Twelve magnets circle the stator of a small drone motor. They need a ring behind them that closes the magnetic circuit and holds them against spinning off.

Take heights from the shoulder of the aluminium cap that carries the ring. The cap's spigot is 13.225 mm across and rises 2.4 mm; it is to be a press fit with 0.025 mm of interference. The magnets are bonded in with their feet in slots in its rim, from 1.6 to 4.9 mm high. Each is 2.45 mm wide, 0.9 mm thick and 0.055 g, with an outer face of 6.58 mm radius. Neighbours face inward with opposite poles, and the field in the gap is about 1.1 T. Motor wires cross at 6.5 mm high. Keep the outside under 15 mm.

Without load it reaches 122,000 rpm. Every gram counts, and 16,000 are needed a year.

The ring has to conduct flux, so it is steel: S355, bored and turned from precision tube in one chucking. That keeps the bore true to the outside and the bell easy to balance. Paint protects it from rust.

The bore is 13.2 mm, for the press fit and the magnets. The outside is 14.2 mm, a wall of only 0.5 mm. Half of each magnet's flux turns along the wall: 1.1 x 1.225 x 3.3 / (0.5 x 5.2) = 1.7 T if it spreads over the full length. That is close to saturation, the price of a light ring.

Spinning alone is no problem. At 122,000 rpm the magnets add about 40 MPa of hoop stress and the ring's own mass 60 MPa, against a yield of 355. The press fit adds to this: on a rigid cap it would bring 0.025 / 13.2 x 210,000 = 398 MPa. The aluminium gives, but the joint needs a spin test.

At 5.2 mm long it covers the magnets with 0.3 mm to spare and stays 1.3 mm below the wires. A 0.2 mm chamfer leads the spigot in; another breaks the outer top edge.

The part in OpenSCAD (millimetres):

```openscad
// Magnet ring. The cap's shoulder, from which heights are taken, lies at z = -8.7.

$fn = 96;

bell_d = 14.2;
bell_bore = 13.2;
bell_top = -3.5;
bell_seam = -8.7;
bell_edge = 0.2;

rotate_extrude()
    polygon([
        [bell_bore / 2 + bell_edge, bell_seam],
        [bell_d / 2, bell_seam],
        [bell_d / 2, bell_top - bell_edge],
        [bell_d / 2 - bell_edge, bell_top],
        [bell_bore / 2, bell_top],
        [bell_bore / 2, bell_seam + bell_edge]
    ]);
```
